- Closes the open side of an arched sheet pan that keeps a slack loop of corrugated board off the floor. One each side, 60 a year.
- Datum: the pan's low end, and the floor.
- The pan is 2 mm stainless sheet. Its underside runs through (0, 212), (500, 390), (1,050, 390) and (1,330, 335) mm, with both corners rolled to about 1,800 mm radius.
- The part joins the pan's edge. A frame rail stands 7 mm outside that edge.
- A 60 mm cross tube passes beneath, centred at 370 mm, with its top at 230 mm.
- At each end, a 40 mm bar under the pan takes its screws; keep the first and last 50 mm free.
- Load: light board that slides and settles on the arch. No paint may rub off on it.

The part has to follow a large curve exactly, which a laser cuts as easily as a straight line. It is flat 2 mm stainless 304, like the pan, so the two are TIG-welded and left bare. At 2 mm it leaves 5 mm to the frame rail.

The upper edge follows the pan's top face, with radii 2 mm larger than those of the underside. No step remains for board to catch on.

The cheek runs from 120 to 1,250 mm, so both end bars and their screws stay free. Its lower edge starts at 235 mm, 5 mm above the cross tube. Past the tube it drops to 205 mm, then rises to 345 mm at the far end. Under the crest it is almost 190 mm deep, and so stiffens the thin arch where it is farthest from its bars.

The part in CadQuery (millimetres):

```python
"""Pan cheek. It closes the arch's side; its upper edge follows the pan's top face.
The origin is the underside of the pan's high end, 1330 from the low end and 335 above the floor; y points up, and the low end lies toward -x.
The corner lists below give x along the whole machine, where the low end is at 11350, and the height above the floor."""

import cadquery as cq

CHUTE_SHEET = 2
LOOP_PAN, LOOP_PAN_RADII = ((12680, 335), (12400, 390), (11850, 390), (11350, 212)), (1800, 1800)
PAN_CHEEK = ((11470, 235), (11800, 235), (11900, 205), (12350, 205), (12600, 345))  # its lower edge


def beside(path, distance):
    """The path's corners, moved sideways to its left."""
    ways = [(cq.Vector(b) - cq.Vector(a)).normalized() for a, b in zip(path, path[1:])]
    normals = [cq.Vector(-w.y, w.x) for w in ways]
    pairs = zip(normals[:1] + normals, normals + normals[-1:])
    return [(cq.Vector(p) + (a + b) * (distance / (1 + a.dot(b)))).toTuple()[:2] for p, (a, b) in zip(path, pairs)]


def from_first(corners, first):
    return [(x - first[0], z - first[1]) for x, z in corners]


top, foot = beside(from_first(LOOP_PAN, LOOP_PAN[0]), -CHUTE_SHEET), from_first(PAN_CHEEK, LOOP_PAN[0])

piece = (
    cq.Workplane("XY")
    .polyline([*top, (top[-1][0], -LOOP_PAN[0][1]), (top[0][0], -LOOP_PAN[0][1])])
    .close()
    .extrude(CHUTE_SHEET)
)
for corner, radius in zip(top[1:], LOOP_PAN_RADII):
    middle = (*corner, CHUTE_SHEET / 2)
    piece = piece.edges(cq.selectors.NearestToPointSelector(middle)).fillet(radius + CHUTE_SHEET)

outline = (
    cq.Workplane("XY")
    .polyline([*foot, (foot[-1][0], 100), (foot[0][0], 100)])
    .close()
    .extrude(CHUTE_SHEET)
)

result = piece.intersect(outline)
```
